- Seals the cover over a belt room in a robot's wrist against dust and splashes, IP 54.
- Datum: centre of the rim's larger end; x toward that end, mm.
- The rim is flat. Its outline is two arcs, radius 48 at x = 0 and radius 41 at x = −132.5, joined by tangents.
- Inside it, the cover has a metal lip with arcs of radius 40.2 and 33.2 about the same centres. The lip seats on the rim and holds the sealing faces 0.8 apart.
- Eight M3 screws pass through at (43.5, 0), (−169, 0), (0, ±43.5), (−66, ±40) and (−125, ±37).
- The cover comes off for belt service.
- Yearly need: 400.

The lip fixes the gap at 0.8 mm, so the thickness decides the squeeze. Sheet of 1 mm is pressed by a fifth, however hard the screws are tightened.

NBR stands workshop oil and splashes. A flat ring in a few hundred pieces a year is laser-cut from sheet and needs no tool.

The outside follows the rim. The inside stays 0.3 mm clear of the lip all round, as rubber under the lip would hold the cover off. That leaves a band 7.5 mm wide. The gap alone isn't enough: gasket and cover can each shift 0.2 mm on the screws, 0.4 mm in all. So the gasket is first laid round the lip on the cover, with the screws through both, and goes on together with it. The screw holes are 3.4 mm across. They leave about 1.2 mm of rubber toward the lip and 2.8 mm toward the outside. At the screws the narrow part has to seal, as splashes can creep under the heads and down the holes, past the wider part. It is squeezed by the same fifth, which will do against water without pressure, but it is the seal's weakest place.

The part in FreeCAD (millimetres):

```python
"""Wrist gasket."""

import math
import FreeCAD as App
import Part
from FreeCAD import Vector


def polar(radius, angle, z=0.0):
    return Vector(radius * math.cos(math.radians(angle)), radius * math.sin(math.radians(angle)), z)


def hull(r1, r2, distance):
    """Two circles on the x axis, the second at -distance, with their tangents."""
    lean = math.degrees(math.asin((r1 - r2) / distance))
    a, b = polar(r1, 90 + lean), polar(r2, 90 + lean) - Vector(distance, 0, 0)
    a_low, b_low = Vector(a.x, -a.y, 0), Vector(b.x, -b.y, 0)
    return Part.Face(Part.Wire([
        Part.Arc(a_low, Vector(r1, 0, 0), a).toShape(),
        Part.LineSegment(a, b).toShape(),
        Part.Arc(b, Vector(-distance - r2, 0, 0), b_low).toShape(),
        Part.LineSegment(b_low, a_low).toShape(),
    ]))


CLEARANCE = {3: 3.4}
GASKET_THICK = 1
A5_APEX = -132.5
CHEEK_R, CHEEK_TAIL_R, CHEEK_WALL = 48, 41, 10
CHEEK_OUTLINE = hull(CHEEK_R, CHEEK_TAIL_R, -A5_APEX)
COVER_LIP = 2.2
lip = COVER_LIP + 0.3
GASKET_HOLE = hull(CHEEK_R - CHEEK_WALL + lip, CHEEK_TAIL_R - CHEEK_WALL + lip, -A5_APEX)
COVER_SCREWS = [(43.5, 0), (A5_APEX - 36.5, 0), *[(x, side * z) for x, z in ((0, 43.5), (-66, 40), (-125, 37)) for side in (1, -1)]]


def make_gasket(outline, opening, screws):
    plate = outline.extrude(Vector(0, 0, GASKET_THICK))
    cuts = [opening.extrude(Vector(0, 0, GASKET_THICK + 2)).translated(Vector(0, 0, -1))]
    cuts += [Part.makeCylinder(CLEARANCE[3] / 2, GASKET_THICK + 2, Vector(x, y, -1)) for x, y in screws]
    return plate.cut(cuts)


result = make_gasket(CHEEK_OUTLINE, GASKET_HOLE, COVER_SCREWS)
Part.show(result)
```
